Two pairs of equal bevel gears carry the tool's rotation round corners in a robot's wrist. One design serves all four places.

- The shafts cross at 90°, ratio 1:1. Distances run from the crossing point.
- Each shaft is 10 mm, one of the four 9.95 mm, and ends 11 mm from the point. Its key is 3 mm wide, stands 1.2 mm proud and lies between 12.5 and 18.5 mm.
- A shoulder stands at 20 mm, with about 1 mm of adjustable packing in front.
- One gear turns inside another part's 34.5 mm bore, which begins at 17.5 mm.
- Peak torque 1.4 N·m, at up to 4,700 rpm, in grease, reversing often.
- The shop can't generate spiral teeth.
- 1,600 a year.

Straight teeth are the only choice here, cut on a straight-bevel generator. Each gap shrinks by about a third from its outer end to its inner one, so a form cutter on a dividing head would fit at one section only, too rough for teeth that run at 6.4 m/s. Twenty teeth of module 1.5 give a 30 mm pitch diameter. The tooth force is about 1.4 / 0.013 = 108 N, some 50 MPa in bending over 4.5 mm of tooth. 16MnCr5 is case-hardened and ground because the drive reverses often.

Full teeth would measure 32.1 mm across. The blank is turned to 31 mm, which leaves 1.75 mm all round in the 34.5 mm bore.

The flat back lies 19 mm from the crossing point, so the packing can move the gear either way to set the mesh. The 9.98 mm bore is a press fit on the 10 mm shafts; on the 9.95 mm one it slides and is bonded. A through keyway carries the torque whichever fit is used. In front, a shallow 20 mm recess ends where the key begins.

CAD program (CadQuery, mm):

```python
"""Small mitre."""

import math
import cadquery as cq

LEAD_IN = 0.5
KEY_PLAY = 0.03
MITRE_BACK = 19
BACKLASH = 0.1

module, count = 1.5, 20

# A DIN 6885 key, sunk so deep in its shaft.
shaft, width, height, sunk = 10, 3, 3, 1.8


def polar(r, angle, centre=(0, 0)):
    return centre[0] + r * math.cos(math.radians(angle)), centre[1] + r * math.sin(math.radians(angle))


def half_tooth(module, count, r):
    """Half the angle that a 20 degree involute tooth takes at radius r."""
    def involute(radius):
        angle = math.acos(min(1, module * count / 2 * math.cos(math.radians(20)) / radius))
        return math.tan(angle) - angle

    return math.degrees((math.pi * module / 2 - BACKLASH) / (module * count) + involute(module * count / 2) - involute(r))


def mitre_gap(module, count):
    """One flank of a gap on the back cone, from the root up: across and above the pitch line."""
    m, virtual = module, count * math.sqrt(2)
    flank = [polar(r, 180 / virtual - half_tooth(m, virtual, r)) for r in (m * (virtual / 2 + h) for h in (-0.72, 0.2, 1.2))]
    return [(0, -1.3 * m), *((across, along - m * virtual / 2) for along, across in flank)]


start, recess_end = 10.5, 12.5
tip, recess, bore = 31 / 2, 20 / 2, 9.98 / 2
slope = math.tan(math.pi / 4 + math.atan(math.sqrt(2) / count))

blank = (
    cq.Workplane("XZ")
    .polyline([
        (start * slope, start),
        (tip, tip / slope),
        (tip, MITRE_BACK - LEAD_IN),
        (tip - LEAD_IN, MITRE_BACK),
        (bore + LEAD_IN, MITRE_BACK),
        (bore, MITRE_BACK - LEAD_IN),
        (bore, recess_end + LEAD_IN),
        (bore + LEAD_IN, recess_end),
        (recess, recess_end),
        (recess, start + LEAD_IN),
        (recess + LEAD_IN, start),
    ])
    .close()
    .revolve(360, (0, 0, 0), (0, 1, 0))
)

pitch_r, sections = module * count / 2, []
for size in (0.6, 1.3):
    root, *flank = [(size * t, size * h) for t, h in mitre_gap(module, count)]
    other = [(-t, h) for t, h in flank]
    section = (
        cq.Workplane(cq.Plane((size * pitch_r, 0, size * pitch_r), (0, -1, 0), (1, 0, 1)))
        .moveTo(*flank[0])
        .threePointArc(flank[1], flank[2])
        .lineTo(*other[2])
        .threePointArc(other[1], other[0])
        .threePointArc(root, flank[0])
        .close()
    )
    sections.append(section.val())
gap = cq.Solid.makeLoft(sections, True)
gaps = cq.Workplane("XY").polarArray(0, 0, 360, count).eachpoint(lambda loc: gap.moved(loc))

keyway_reach = shaft / 2 + height - sunk + 0.2
keyway = cq.Workplane("XY").box(keyway_reach, width + KEY_PLAY, MITRE_BACK, centered=(False, True, False))

result = blank.cut(gaps).cut(keyway)
```
